A fluxgate magnetometer that resolves 0.01 nT must stand as far as possible above the circuit boards in its glass sphere. This part lifts it.

- Below: an aluminium deck, top face at z = 0, 3 mm thick, with two 4.1 mm holes at x = ±8 for M4 screws from underneath.
- Above: a table with the same two holes. Table and sensor together are 55 mm high and weigh 0.3 kg.
- A metal stem hangs from the top of the sphere down to z = 168. The glass closes in by up to 1.7 mm at depth and the chassis sways a little, so keep at least 8 mm clear.
- The corners of four boards stand about 25 mm from the axis.
- The head must not sag or twist between calibrations; shocks reach twice gravity.
- Strictly non-magnetic.
- 12 a year.

Height is what the sensor needs, and the stem limits it: 168 − 55 = 113 mm with no clearance at all. I choose 100 mm, which leaves 13 mm.

Phenolic laminate is non-magnetic and carries no eddy currents. It is also stiffer than most plastics and creeps little, so the head keeps its calibration. At 12 a year it is turned from rod.

The 30 mm diameter leaves 5 mm of material outside each screw and stays 10 mm from the boards' corners. The load is tiny: 6 N sideways at 130 mm gives 0.8 N·m, or 0.3 MPa.

Each end has two M4 threads, 12 mm deep and 16 mm apart. Two screws fix the heading where one would let the pillar turn. The 0.1 mm of play in the holes still allows 0.36° at each end, so the head is calibrated after the screws are tight. Edges are broken by 0.5 mm.

CAD program (CadQuery, mm):

```python
"""Sensor pillar."""

import cadquery as cq

PILLAR_D, PILLAR_L, PILLAR_PITCH, PILLAR_TAP = 30, 100, 16, 12
PITCH = {3: 0.5, 4: 0.7, 5: 0.8, 6: 1, 8: 1.25, 10: 1.5}
TAP_DRILL = {3: 2.5, 4: 3.3, 5: 4.2, 6: 5, 8: 6.8}
EDGE_BREAK = 0.5
RUN_OUT = 3  # pitches of plain hole under a blind thread
POINT = 0.3  # height of a drill's point, in diameters
UP = (0, 0, 1)
DOWN = (0, 0, -1)


def facing(point, way, x=(1, 0, 0)):
    """The place at a point whose z axis looks that way."""
    return cq.Location(cq.Plane(origin=point, xDir=x, normal=way))


def turned(*profile):
    """Revolves a profile of (radius, z) corners about Z."""
    return cq.Workplane("XZ").polyline(profile).close().revolve(360, (0, 0), (0, 1))


def blind_thread(size, depth):
    """What drill and tap take out, from z = 0 downward."""
    core, floor = TAP_DRILL[size] / 2, depth + RUN_OUT * PITCH[size]
    return turned((0, 0), (0, -floor - 2 * POINT * core), (core, -floor), (core, -depth), (size / 2, -depth), (size / 2, 0))


def tap(body, places, size, depth):
    thread = blind_thread(size, depth).val()
    for place in places:
        body = body.cut(cq.Workplane(obj=thread.moved(place)))
    return body


PILLAR_SPOTS = [(-PILLAR_PITCH / 2, 0), (PILLAR_PITCH / 2, 0)]
PILLAR_SEATS = [facing((*spot, z), way) for z, way in ((0, DOWN), (PILLAR_L, UP)) for spot in PILLAR_SPOTS]

pillar = cq.Workplane("XY").circle(PILLAR_D / 2).extrude(PILLAR_L).edges("%CIRCLE").chamfer(EDGE_BREAK)
pillar = tap(pillar, PILLAR_SEATS, 4, PILLAR_TAP)

result = pillar
```
